Two ears, one left and one right, hold a 33 kg power supply against the front posts of a 19-inch rack, while support rails carry its weight. From the side wall's outer face and the front's mid-height, the post's M6 screws lie 16.65 mm out and 50.8 mm up and down; the wall takes M4 screws 32 mm behind the front edge, at mid-height and 60 mm above and below it, and their heads must also earth the ear. The front may reach 25.4 mm out from the wall and be 177 mm high, behind the post's face only 9 mm beside the wall is free, a 3 g knock pulls each ear forward with 490 N, and 600 are needed a year.

An ear is an angle: one leg on the wall, the other in front of the post. Stock 6063-T6 angle of 25.4 × 50.8 mm gives exactly the reach asked for, so I saw it to 175 mm, mill the slots and powder-coat it with the three countersinks masked, since their bare seats earth the ear through its screws.

The long leg lies along the wall. It is 4.8 mm thick and its three M4 screws are countersunk, so it stays inside the 9 mm beside the wall. The short leg has two slots of 10.5 × 7 mm, which let an M6 screw sit 2.25 mm to either side of its nominal place.

The knock bends the short leg over 11.9 mm, from slot centre to long leg. Even if only 30 mm of height works at each slot, the stress is 245 × 11.9 / (30 × 4.8² / 6) = 25 MPa, far below yield.

All holes are symmetrical about mid-height, so the same piece, turned over, fits the other side. The outer corners are rounded to 1.5 mm for the hands.

CAD program (build123d, mm):

```python
"""Rack ear."""

from build123d import *

RACK_W, HEIGHT = 482.6, 177  # EIA-310, 4U
SLOT_SPAN, SLOT_RISE, SLOT_L, SLOT_W = 465.1, 101.6, 10.5, 7  # EIA-310, for M6
CASE_W = 431.8
DEPTH = 584
EAR_W, EAR_LEG, EAR_T, EAR_H, EAR_R = (RACK_W - CASE_W) / 2, 50.8, 4.8, 175, 1.5
SIDE_SCREW_Y, SIDE_SCREW_PITCH = 32, 60
CLEAR = {3: 3.4, 4: 4.5, 5: 5.5, 6: 6.6}
COUNTERSINK = 8.6


def grid(dx, dy, nx=2, ny=2, at=(0, 0)):
    return [(at[0] + (i - (nx - 1) / 2) * dx, at[1] + (j - (ny - 1) / 2) * dy) for j in range(ny) for i in range(nx)]


SIDE_SCREW_ZS = [HEIGHT / 2 + i * SIDE_SCREW_PITCH for i in (-1, 0, 1)]
EAR_SCREWS, REAR_SCREWS = ([(y, z) for z in SIDE_SCREW_ZS] for y in (SIDE_SCREW_Y, DEPTH - SIDE_SCREW_Y))

with BuildPart() as ear:
    with BuildSketch():
        Rectangle(EAR_W, EAR_T, align=Align.MIN)
        Rectangle(EAR_T, EAR_LEG, align=Align.MIN)
    extrude(amount=EAR_H / 2, both=True)
    fillet(ear.edges().filter_by(Axis.Y).group_by(Axis.X)[-1], EAR_R)
    with BuildSketch(Plane.XZ):
        with Locations(grid(0, SLOT_RISE, 1, 2, ((SLOT_SPAN - CASE_W) / 2, 0))):
            SlotOverall(SLOT_L, SLOT_W)
    extrude(amount=-EAR_T, mode=Mode.SUBTRACT)
    with Locations([Pos(EAR_T, y, z - HEIGHT / 2) * Rot(Y=90) for y, z in EAR_SCREWS]):
        CounterSinkHole(CLEAR[4] / 2, COUNTERSINK / 2, counter_sink_angle=90)

result = ear.part
```
